A cart's battery stands in a folded steel tray with a 5 mm floor, 600 wide inside, with 6 mm corner radii. Eight blocks of 28 kg stand in two rows of four, grouped in pairs.

We need a piece that crosses the floor under each line of hold-down rods: one in the middle and one at each end. It has three jobs.
- Stiffen the floor. The middle one carries half the battery, and lifting the cart adds half as much again.
- Keep the pairs from sliding along the tray.
- Anchor two M10 rods, 141 to either side of its middle. The rods hold down bars across the blocks, and so pull upward on this piece.

Other bars, 12 thick, lie at right angles to it, centred at 0 and 282 each way, and must meet it over their full thickness. Annual need: 180.

One square bar can do all three jobs: S235, 20 x 20, sawn to 576 and welded to the tray's floor.

The length covers the outer cross bars fully, 2 × (282 + 6) = 576. It leaves 12 mm at each end, clear of the tray's corner radii.

The middle rib carries 112 kg × 9.81 × 1.5 = 1.65 kN, spread over 600. That gives 1,650 × 600 / 8 = 124 N m. The bar alone, with 20³/6 = 1,333 mm³, sees 93 MPa in the middle. At the rod holes half the width is left, and 97 N m gives 145 MPa. The floor welded under it lowers both.

Standing 20 high, it also stops the foot of each block. The same height gives the M10 rods up to two diameters of thread. The two holes are tapped right through, 141 from the middle, so no nut is needed under the tray, where it would hang down and be hard to reach.

CAD program (build123d, mm):

```python
"""Tray rib."""

from build123d import *

POCKET_W = 270
CHOCK = 20
CHOCK_T = 12
BATTERY_ROW = (POCKET_W + CHOCK_T) / 2
TRAY_RIB_L = 4 * BATTERY_ROW + CHOCK_T
ROD_D = 10


def flat_bar(length, width, height):
    """A sawn bar along X, lying on z = 0."""
    with BuildPart() as bar:
        with BuildSketch(Plane.YZ):
            Rectangle(width, height, align=(Align.CENTER, Align.MIN))
        extrude(amount=length / 2, both=True)
    return bar.part


with BuildPart() as rib:
    add(flat_bar(TRAY_RIB_L, CHOCK, CHOCK))
    with GridLocations(2 * BATTERY_ROW, 0, 2, 1):
        Hole(ROD_D / 2)

result = rib.part
```
